Twelve magnets in a small outrunner motor need a magnetic return path behind them, and this part provides it. It fits inside an aluminium housing with a 20.2 mm bore, which is 7 mm deep from the housing's lower edge to a lip. The magnets, 7 mm high, are glued inside it with their outer faces on an 18.34 mm circle. At 33,000 rpm each presses outward with 24 N. The housing can run 80 K warmer than at assembly, and the part must not slip or creep out of it. The craft flies outdoors in dry weather, and 20,000 are needed a year.

The path has to be magnetic and thin, so it is a plain ring of mild steel S235. Turning it from tube wastes little metal, and plating keeps off rust.

Aluminium grows more than steel. Over 80 K the housing's bore opens 11e-6 x 20.2 x 80 = 0.018 mm away from the ring. The ring is therefore 20.26 mm outside, a 0.06 mm press, and needs neither adhesive nor a key.

The bore is 18.4 mm, which leaves 0.03 mm a side for the magnets' glue. The wall that remains is 0.93 mm. That is lean: I estimate about 2.1 T in it, near saturation, at a small cost in flux. A thicker wall would need a larger housing.

A height of 6.8 mm lets the ring stand against the lip and end 0.2 mm inside the housing's edge. All edges have a 0.2 mm chamfer, which starts the press true.

The part in build123d (millimetres):

```python
"""Flux ring."""

from build123d import *

STATOR_D = 15.5
AIR_GAP = 0.25
MAGNET_T = 1.17
GLUE = 0.03
BELL_BORE = 20.2
RING_PRESS, RING_H, RING_CHAMFER = 0.06, 6.8, 0.2  # the ring is still tight in a bell that is 80 K warmer
RING_BORE, RING_D = STATOR_D + 2 * (AIR_GAP + MAGNET_T + GLUE), BELL_BORE + RING_PRESS
BOTTOM = (Align.CENTER, Align.CENTER, Align.MIN)
d = RING_D
bore = RING_BORE
height = RING_H
edge = RING_CHAMFER

with BuildPart() as ring:
    Cylinder(d / 2, height, align=BOTTOM)
    Hole(bore / 2)
    if edge:
        chamfer(ring.edges().filter_by(GeomType.CIRCLE), edge)

result = ring.part
```
